- Lets a user aim the wire feeder of a soldering head: swing it round a column, set its height, lock both.
- Datum: the column's axis; x towards the feeder, y to the rear.
- Column: Ø25.96, with a 14 mm gap between a shoulder above and a carrier below.
- A Ø3 pin stands 4 mm out of the carrier at (0, 19) and must limit the swing to ±12°.
- Height spindle, Ø5.96, at (52, -16); guide rod, Ø5.96, at (52, -33). Both run parallel to the column.
- The feeder's hanger sits on these two. Its underside is 10 mm above the arm, ±5 mm with the height; its stem runs down behind the arm from x = 46 to 58, with its front face at y = -2.
- Feeder with full spool: 1.5 kg, centred 110 mm from the column; the robot adds about 1 g sideways.
- Locked with a hex key from the front; settings must be readable and repeatable.
- Warm, some flux spatter.
- 150 per year.

At 1 g the feeder tries to turn the arm with 1.5 × 9.81 × 0.11 = 1.6 N m. A slit clamp holds that easily: even 1 kN of squeeze on a 26 mm column gives about 4 N m at a friction of 0.15. One M5 screw from the front closes the 3 mm slit, and the rear ear is 12 mm thick to give it thread.

The arm is milled from 6061 plate, 13.9 mm thick, so it turns in the 14 mm gap with almost no tilt. A bar 7.7 mm wide leads to the block with the two Ø6 holes. Bending there is only about 4 MPa under the feeder's weight. The block's rear face, at y = -2.3, clears the hanger's stem by 0.3 mm. Ordinary milling, at ±0.1 mm on each part, can take 0.2 mm of that, so with a gap of only 0.05 mm the two could bind.

A second M5 thread in the block's front face points at the guide rod and locks the height. Under the arm, a curved notch runs over the pin and ends the swing at 12° each way. The scale of the swing is 13 engraved lines on the hub, 0.2 mm wide and 2° apart, from -12° to 12° about the front; at 10° apart, only three would pass a mark within the swing. The lines at 0° and ±10° are longer, so that the others needn't be counted from the end. The carrier's designer is asked for the mark: a line 0.2 mm wide at x = 0 on the carrier's top face, which stands out 2.5 mm in front of the hub. Without it the scale can't be read. The height has no scale; a caliper reads it as the gap between arm and hanger, 5 to 15 mm. The slit is cut last, while the bore is still round.

The part in OpenSCAD (millimetres):

```openscad
// Swivel arm. z points up the column; z = 0 lies 95 mm above the column's shoulder.

$fn = 96;
eps = 0.01;

COLUMN_D = 26;
SWIVEL_TOP = -95;
CARRIER_TOP = -109;
HANGER_X = 52;
SPINDLE_Y = -16;
GUIDE_Y = -33;
FEEDER_SWING = 12;
CLEARANCE_5 = 5.5;

SWING_PIN_Y = 19;
SWIVEL_Z = (SWIVEL_TOP + CARRIER_TOP) / 2;
SWIVEL_LOCK = [25, -10, SWIVEL_Z];
LIFT_LOCK = [HANGER_X, -43, SWIVEL_Z];
SWIVEL_EAR = 15;  // rear face of the clamp's tapped ear
SPINDLE_AT = [HANGER_X, SPINDLE_Y, SWIVEL_TOP];
GUIDE_AT = [HANGER_X, GUIDE_Y, SWIVEL_TOP];

// A sketch of straight sides with rounded outer corners.
module outline(points, radius) {
    offset(r = radius) offset(delta = -radius) polygon(points);
}

// A hole down along -z from the origin.
module drill(d, depth) {
    translate([0, 0, -depth]) cylinder(d = d, h = depth + eps);
}

// An arc-shaped slot about the origin, with round ends.
module slot_arc(radius, start, end, width, steps = 16) {
    angles = [for (i = [0 : steps]) start + (end - start) * i / steps];
    polygon(concat(
        [for (a = angles) (radius + width / 2) * [cos(a), sin(a)]],
        [for (i = [steps : -1 : 0]) (radius - width / 2) * [cos(angles[i]), sin(angles[i])]]
    ));
    for (a = [start, end])
        rotate(a) translate([radius, 0]) circle(d = width);
}

module plan() {
    difference() {
        // round the inner corners
        offset(r = -3.5) offset(delta = 3.5) union() {
            circle(18.5, $fn = 180);
            outline([[0, -10], [43, -10], [43, -43], [61, -43], [61, -2.3],
                     [32, -2.3], [32, SWIVEL_EAR], [0, SWIVEL_EAR]], 3.5);
        }
        circle(d = COLUMN_D);
        square([33, 3]);
    }
}

// longer at 0 and 10 degrees
module swivel_ticks() {
    for (angle = [-FEEDER_SWING : 2 : FEEDER_SWING])
        rotate(angle - 90) translate([18.5, 0, CARRIER_TOP])
            cylinder(d = 0.2, h = angle % 10 == 0 ? 7 : 4.5, $fn = 24);
}

module arm() {
    difference() {
        translate([0, 0, CARRIER_TOP + 0.05])
            linear_extrude(SWIVEL_TOP - CARRIER_TOP - 0.1) plan();
        translate([0, 0, CARRIER_TOP])
            linear_extrude(4.5)
                slot_arc(SWING_PIN_Y, 90 - FEEDER_SWING + 0.3, 90 + FEEDER_SWING - 0.3, 3.2);
        swivel_ticks();
        for (at = [SPINDLE_AT, GUIDE_AT])
            translate(at) drill(6, 15);
        translate(SWIVEL_LOCK) rotate([90, 0, 0]) {
            drill(CLEARANCE_5, 11);
            drill(5, SWIVEL_EAR + 11);
        }
        translate(LIFT_LOCK) rotate([90, 0, 0]) drill(5, 10);
    }
}

arm();
```
